As the removable front half of a blotting cassette, this piece presses a 200 x 100 mm foam pad against a gel with 30 to 43 N and must let current through to an active area of 175 x 85 mm, in buffer with 20% methanol at up to 60 °C. From mid-length and the foot, a latch turns on a 5 mm post at x = 43.5, height 95.5 mm, and its inside passes 5.3 mm above that post's axis, with a flange that hangs 10 mm from there over the outer face, from x = -52 to 36; a channel grips the foot from x = -52 to 36, 10 mm high, with hooks 7 mm across and 5 mm wide entering 1 mm at x = -43.5 and 14.5, height 7 mm. The ends slide down between ribs that start at x = ±100, in slots 14.8 mm wide, which guides narrow to 13.6 mm, with floors at x = ±106.5, though the pads spread the two halves' ends to about 16 mm; each half may be 3 mm thick, and 2,000 are needed a year.

A flat 3 mm PVC sheet, routed, needs no mould. It bows under the pads, and the thickness allowed leaves no room for ribs.

The outline is 211 x 100.5 mm: 1 mm short of the slot's floor at each end, and 0.3 mm under the latch. Windows 24.5 mm wide at 29 mm pitch leave bars of 4.5 mm. They span 198.5 mm and stop just inside the ribs. In height they span the 85 mm asked, from 10 to 95 mm. Six 7.5 mm round holes below them add some opening, and two of these take the hooks. Two top windows are narrowed to leave a 15 mm land round the pivot hole.

The bottom row starts level with the channel's top and is 29 mm high, with 5 mm corners that leave 2 mm to the round holes. At 24.5 mm, like the middle row, it would miss the active height by 4.5 mm. The taller row costs some 15% more bow, or 0.4 mm on the 2.4 mm by which the pads spread the ends, and the bevels there have room for it. The black grid's designer is asked for the same bottom row, since the current passes both.

Behind the latch's 10 mm flange the windows' top 4.2 mm stays covered, and current reaches it only sideways through the pad. No window can mend that, as only 80.8 mm is free between channel and flange. The latch's designer is asked to cut the flange to 5.8 mm, which ends it level with the windows' top and still holds 5.5 mm of the grid's edge. The flange behind the black grid needs the same cut, but its tongue keeps its depth, for the nub that clicks into a window.

Bevels do the guiding. At the ends of the foot they are 3.5 mm high and 2 mm deep on the outer face, so two halves spread to 16.4 mm enter as 12.4 mm. A 1.2 mm bevel leads the foot into the channel. One on the pad side, 2.6 mm high, lets the foot ride up on the stack, and for it the sheet is turned over.

The model, in build123d:

```python
"""Red grid, the cassette's front half. The black grid is its rear half."""

from math import radians, tan
from build123d import *

FROM_FOOT = (Align.CENTER, Align.MIN)
GRID_LENGTH = 211
GRID_HEIGHT = 100.5
GRID = 3
GRID_R = 1.5
COLUMNS, COLUMN_PITCH, WINDOW, WINDOW_R = 7, 29, 24.5, 2.5
COLUMN_X = [(n - (COLUMNS - 1) / 2) * COLUMN_PITCH for n in range(COLUMNS)]
ROWS = [(10, 29), (46.5, WINDOW), (78.5, 16.5)]  # foot and height; they span 85, from the channel's top up
FOOT_ROW_R = 5  # keeps the bottom row's corners 2 clear of the round holes
DRAIN_D, DRAIN_Z = 7.5, 7
DRAIN_X = [x + COLUMN_PITCH / 2 for x in COLUMN_X[:-1]]
PIVOT_X, PIVOT_Z, LAND = DRAIN_X[4], 95.5, 15
BEVEL_TAPER, BEVEL_R = 60, 4  # the cone that cuts the grids' bevels, whose widths follow
NOSE, NOSE_RUN = 3.5, 5  # leads the foot's ends, which the pads spread, into the slots
FOOT_BEVEL, TOP_BEVEL = 1.2, 2  # lead the foot into the channel, and the black grid into the latch
SKI, SKI_X = 2.6, 96  # on its pad side the red grid's foot rides up on the stack
CLIP_LENGTH = 88
TAB_WIDTH = 15
CLIP_X = PIVOT_X - TAB_WIDTH / 2 - CLIP_LENGTH / 2
TONGUE = 5
POST_D = 5


def windows(land_x):
    """Left, right, foot and height of each window. Two in the top row leave a land for the pivot."""
    for foot, high in ROWS:
        for x in COLUMN_X:
            left, right = x - WINDOW / 2, x + WINDOW / 2
            if foot == ROWS[-1][0] and abs(x - land_x) < COLUMN_PITCH:
                left, right = (left, land_x - LAND / 2) if x < land_x else (land_x + LAND / 2, right)
            yield left, right, foot, high


def bevels(side):
    """The bevelling cone's paths on a grid's outer face: from x, to x, height. side: 1 for the red grid, -1 for the black, which is turned round."""
    left, right = side * CLIP_X - CLIP_LENGTH / 2, side * CLIP_X + CLIP_LENGTH / 2
    paths = [(x - NOSE_RUN, x + NOSE_RUN, NOSE - BEVEL_R) for x in (-GRID_LENGTH / 2, GRID_LENGTH / 2)]
    paths.append((left, right, FOOT_BEVEL - BEVEL_R))
    if side < 0:
        paths.append((-PIVOT_X, right + TONGUE, GRID_HEIGHT - TOP_BEVEL + BEVEL_R))
    return paths


def bevel_cut(face, paths):
    with BuildPart() as cut:
        with BuildSketch(face):
            for left, right, z in paths:
                with Locations(((left + right) / 2, z)):
                    SlotCenterToCenter(right - left, 2 * BEVEL_R)
        extrude(amount=(0.2 - BEVEL_R) / tan(radians(BEVEL_TAPER)), taper=BEVEL_TAPER)
    return cut.part


def make_grid(top_r, side):
    """Lies with its outer face up."""
    with BuildPart() as grid:
        with BuildSketch() as sheet:
            Rectangle(GRID_LENGTH, GRID_HEIGHT, align=FROM_FOOT)
            fillet(sheet.vertices().group_by(Axis.Y)[0], GRID_R)
            fillet(sheet.vertices().group_by(Axis.Y)[-1], top_r)
            for left, right, foot, high in windows(side * PIVOT_X):
                corner_r = FOOT_ROW_R if foot == ROWS[0][0] else WINDOW_R
                with Locations(((left + right) / 2, foot)):
                    RectangleRounded(right - left, high, corner_r, align=FROM_FOOT, mode=Mode.SUBTRACT)
            with Locations([(x, DRAIN_Z) for x in DRAIN_X]):
                Circle(DRAIN_D / 2, mode=Mode.SUBTRACT)
        extrude(amount=GRID)
        add(bevel_cut(Plane.XY.offset(GRID), bevels(side)), mode=Mode.SUBTRACT)
    return grid.part


with BuildPart() as grid:
    add(make_grid(GRID_R, 1))
    add(bevel_cut(Plane.XY.rotated((0, 180, 0)), [(-SKI_X, SKI_X, SKI - BEVEL_R)]), mode=Mode.SUBTRACT)
    with Locations((PIVOT_X, PIVOT_Z)):
        Hole(POST_D / 2)

result = grid.part
```
